- Keeps the slide of a rodless cylinder from rolling: one lies on each side of the web, between web and slot wall.
- The web is 4 mm thick, in a slot 7 mm wide. Heights are from the bore axis, x from the slide's middle.
- The web's flat side runs from 23.2 to 27.7 mm; the slot's plain wall from 24.1 to 27.3 mm.
- Web holes, 2.5 mm, go right through at x = ±15 and ±30, height 25.5 mm. Beyond the web's ends at ±44 mm, separate 4 mm blades have the same holes at ±48 and ±56 mm. The blades must be held too, and they get thinner past ±60 mm.
- Roll of 3 N m, which is 118 N sideways at this height.
- Sliding at up to 2 m/s on greased, anodised aluminium, -10 to 60 °C.
- 10,000 a year, all alike if possible.

There is 1.5 mm between web and wall. A pad 1.3 mm thick leaves 0.2 mm to run in, so with the piston centred the slide can tilt about 0.2/25.5 rad, or 0.45°, before it bears.

The pad is 120 mm long, so it reaches across the web onto both blades, and 4 mm high, which fits the web's flat. About 3 x 119 mm of it meets the wall: 118/357 = 0.33 MPa, light for greased acetal. The running edges are chamfered 0.4 mm and the ends rounded, so they don't scrape the grease off.

Four pegs of 2.6 mm press into the 2.5 mm holes and hold pad and blades together. They sit at x = -56, -15, 30 and 48. Turned round for the other side, the same part finds the other four holes, so one mould serves both. The pegs are 3.6 mm long and stay inside the 4 mm web.

It is injection-moulded, parted on the face that lies on the web.

The model, in FreeCAD:

```python
"""Slide element. Runs on the slot's wall and carries the roll; its pegs hold it on the web and hold the blades beyond the web's ends.
The origin lies on the web's side, at the slide's middle and 25.5 mm above the bore axis."""

import FreeCAD as App
import Part
from FreeCAD import Vector

PAD_T = 1.3
PAD_H = 4
PAD_END = 60
PEG_D = 2.6
PEG_L = 3.6
PEG_X = (-56, -15, 30, 48)

pad = Part.makeBox(2 * PAD_END, PAD_T, PAD_H, Vector(-PAD_END, -PAD_T, -PAD_H / 2))
pad = pad.makeFillet(1.5, [e for e in pad.Edges if abs(e.Length - PAD_T) < 1e-3])
pad = pad.makeChamfer(0.4, [e for e in pad.Edges if e.CenterOfMass.y < -PAD_T + 1e-3])

pegs = [Part.makeCylinder(PEG_D / 2, PEG_L, Vector(x, 0, 0), Vector(0, 1, 0)) for x in PEG_X]
pad = pad.multiFuse(pegs).removeSplitter()
pad = pad.makeChamfer(0.3, [e for e in pad.Edges if e.CenterOfMass.y > PEG_L - 1e-3])

result = pad
Part.show(result)
```
